- Holds a small gearmotor down in its cradle, in a classroom robot with two driven wheels.
- Datum: a point on the motor's flat top, midway across its width; x across the motor, y toward the wheel, z up.
- The motor is 12 mm wide. Its gearbox ends at y 8.
- Screw bosses stand at x ±11.5, y 0: 5.6 mm across, tops at z -0.2, piloted for 2.6 mm screws with 4.9 mm heads.
- A cradle rib crosses under the motor at y 3 to 5. It rises to z -3.5 and reaches x ±7.9.
- 10 mm free above the motor.
- Load: a hand on the robot pushes the wheel up with 15 N at y 14. The motor's inner rest is at y -12, so the clamp must hold 15 x 26 / 12 = 33 N.
- Gear grease may reach it. 4,000 a year.

The bosses end 0.2 mm below the motor's top, so a flat plate bridges the motor and its screws bend it down. That grips it without a close tolerance on the motor's height. I estimate 45 N, against the 33 N needed; it must be tested, because tolerances move it a lot.

A part that stays bent near grease shouldn't be ABS, which can stress-crack. PA6 bears both, and moulds cheaply.

The plate is 30 x 12 x 2 mm with round ends. Two ribs, 2.5 mm high, run along its top from screw to screw and stiffen it. They stand 6 mm apart, so the 4.9 mm screw heads fit between them. Underneath, two lips reach 2.5 mm down beside the motor with 0.15 mm of play a side. They centre the clamp and stay 1 mm above the cradle's rib.

The model, in CadQuery:

```python
"""Motor clamp."""

import cadquery as cq

WALL = 2
RIB = 1.5  # at the root
RIB_DRAFT = 0.6
CLEAR = 2.9
MOTOR_W = 12
CLAMP_SPAN = 23
CLAMP_W = 12


def make_motor_clamp():
    """All of it."""
    screws = [(CLAMP_SPAN / 2, 0), (-CLAMP_SPAN / 2, 0)]
    side = MOTOR_W / 2 + 0.15
    plate = (
        cq.Workplane("XY")
        .slot2D(CLAMP_SPAN + 7, CLAMP_W)
        .extrude(WALL)
        .faces(">Z")
        .workplane(origin=(0, 0, WALL))
        .pushPoints(screws)
        .hole(CLEAR)
    )
    lower_ribs = (
        cq.Workplane("XY")
        .workplane(invert=True)
        .pushPoints([(side + RIB / 2, 0), (-side - RIB / 2, 0)])
        .rect(RIB, CLAMP_W - 2)
        .extrude(2.5, taper=RIB_DRAFT)
    )
    upper_ribs = (
        cq.Workplane("XY", origin=(0, 0, WALL))
        .pushPoints([(0, 3 + RIB / 2), (0, -3 - RIB / 2)])
        .rect(CLAMP_SPAN + 1, RIB)
        .extrude(2.5, taper=RIB_DRAFT)
    )
    return plate.union(lower_ribs).union(upper_ribs)


result = make_motor_clamp()
```
